In a robot's hollow forearm, a belt keeps the hand's heading by running from a pulley that stands still while the forearm turns round it. This is that pulley. Heights count from the forearm's underside, on the elbow's axis. The fixed shaft tapers 1 in 10 on diameter, from 17.01 mm at height 6. A 3 mm key stands out to 9.5 mm from the axis, and an M15 ring nut, 21 mm across and 5 mm high, seats at height 14. The HTD 5M belt, 10 mm wide, runs centred at 15.5 to a 42-tooth wrist pulley that must turn half as far as the elbow; that pulley's flange guides the belt's upper edge. The forearm's floor ends at height 4 and its lid begins at 27.5. A blocked hand pulls the belt with 200 N. Yearly need: 600.

Half the elbow's angle at a 42-tooth wrist pulley means 21 teeth here, 32.3 mm across. The pulley is turned from 6061-T6, and its grooves are milled.

The nut seats below the belt's upper edge, so I sink it into the toothed part, in a recess 22 mm across and 7 mm deep. About 3 mm of metal remain between the recess and the tooth grooves.

The tapered bore is 8 mm long and removes all play, which would show at the hand. The belt's 200 N at 16.7 mm gives 3.3 N m. Tightened to 6 N m, the nut presses with about 2 kN, and at a friction of 0.15 the taper alone holds some 12 N m. The keyway sets the teeth's angle.

The pulley starts at height 6, 2 mm over the floor, so it can draw down without touching. A single lower flange completes the belt's guidance.

The part in FreeCAD (millimetres):

```python
"""Fixed pulley."""

import FreeCAD as App
import Part
from FreeCAD import Vector
from math import acos, atan2, cos, degrees, dist, pi, radians, sin

JOURNAL = 0.01  # what the fixed shaft measures over SHAFT_D where its taper begins
BELT_PITCH = 5
PITCH_LINE = 0.57
GROOVE_R, GROOVE_DEPTH, TIP_R = 1.53, 2.16, 0.48  # the 5M groove in its close-fitting form
NARROW = 11
FLANGE_T = 1.2
FLANGE_RIM = 2
FIXED_TEETH = 21
KEY_PLAY = 0.3
NUT_D = 21
LINK_FLOOR = 4
TAPER, TAPER_Z = 10, LINK_FLOOR + 2  # the fixed pulleys stand 2 over the floor on tapers of 1 in 10; 6 N m on the nut draws one down by 0.3
FORE_TEETH_Z = (10, 10 + NARROW)
SHAFT_D = 17
TAPER_KEY = (3, 6)
TAPER_KEY_X = 6.5
FORE_NUT_Z = 14


def polar(r, angle, centre=(0, 0)):
    return centre[0] + r * cos(radians(angle)), centre[1] + r * sin(radians(angle))


def pulley_r(teeth):
    return teeth * BELT_PITCH / (2 * pi) - PITCH_LINE


def tooth_form(teeth):
    """How far out a groove's centre lies, and the angle from it to the centre of the tooth's rounded tip."""
    centre, tip = pulley_r(teeth) - GROOVE_DEPTH + GROOVE_R, pulley_r(teeth) - TIP_R
    return centre, degrees(acos((centre ** 2 + tip ** 2 - (GROOVE_R + TIP_R) ** 2) / (2 * centre * tip)))


def taper_r(z):
    """Of a fixed shaft, at that height in its link."""
    return (SHAFT_D + JOURNAL - (z - TAPER_Z) / TAPER) / 2


def turned(*profile):
    """Revolves the outline (r, z) about Z; a third number chamfers that corner."""
    points = []
    for k, p in enumerate(profile):
        if len(p) == 2:
            points.append(p)
            continue
        for q in (profile[k - 1], profile[(k + 1) % len(profile)]):
            f = p[2] / dist(p[:2], q[:2])
            points.append((p[0] + f * (q[0] - p[0]), p[1] + f * (q[1] - p[1])))
    outline = Part.makePolygon([Vector(r, 0, z) for r, z in points + points[:1]])
    return Part.Face(outline).revolve(Vector(0, 0, 0), Vector(0, 0, 1), 360)


def arc(*points):
    return Part.Arc(*[Vector(x, y, 0) for x, y in points]).toShape()


def grooves(teeth, z0, z1):
    """Round grooves between teeth with rounded tips."""
    r, (centre, half), share = pulley_r(teeth), tooth_form(teeth), GROOVE_R / (GROOVE_R + TIP_R)
    x, y = polar(r - TIP_R, half)
    flank, pitch = (centre + share * (x - centre), share * y), 360 / teeth
    # halfway round the tip, from its top to the flank
    tip = polar(TIP_R, (half + degrees(atan2(-y, centre - x))) / 2, (x, y))
    tooth = [
        arc(polar(r, -half), (tip[0], -tip[1]), (flank[0], -flank[1])),
        arc((flank[0], -flank[1]), (r - GROOVE_DEPTH, 0), flank),
        arc(flank, tip, polar(r, half)),
        arc(polar(r, half), polar(r, pitch / 2), polar(r, pitch - half)),
    ]
    outline = Part.Wire([e.rotated(Vector(0, 0, 0), Vector(0, 0, 1), k * pitch) for k in range(teeth) for e in tooth])
    toothed = Part.Face(outline).extrude(Vector(0, 0, z1 - z0)).translated(Vector(0, 0, z0))
    return Part.makeCylinder(r + FLANGE_RIM + 1, z1 - z0, Vector(0, 0, z0)).cut(toothed)


def keyway_reach(key, x):
    return x + key[0] + KEY_PLAY


def keyway(key, x, z0, z1):
    return Part.makeBox(keyway_reach(key, x), key[0], z1 - z0, Vector(0, -key[0] / 2, z0))


(low, top), hub, recess = FORE_TEETH_Z, 13, (NUT_D + 1) / 2
rim = pulley_r(FIXED_TEETH) + FLANGE_RIM

# the blank has the flange's radius up to the top; the grooves' cutter leaves the teeth
blank = turned(
    (taper_r(TAPER_Z), TAPER_Z, 0.3),
    (hub, TAPER_Z, 0.3),
    (hub, low - FLANGE_T),
    (rim, low - FLANGE_T),
    (rim, top),
    (recess, top, 0.3),
    (recess, FORE_NUT_Z),
    (taper_r(FORE_NUT_Z), FORE_NUT_Z),
)
pulley = blank.cut(grooves(FIXED_TEETH, low, top + 1))
pulley = pulley.cut(keyway(TAPER_KEY, TAPER_KEY_X, 0, top))

result = pulley
Part.show(result)
```
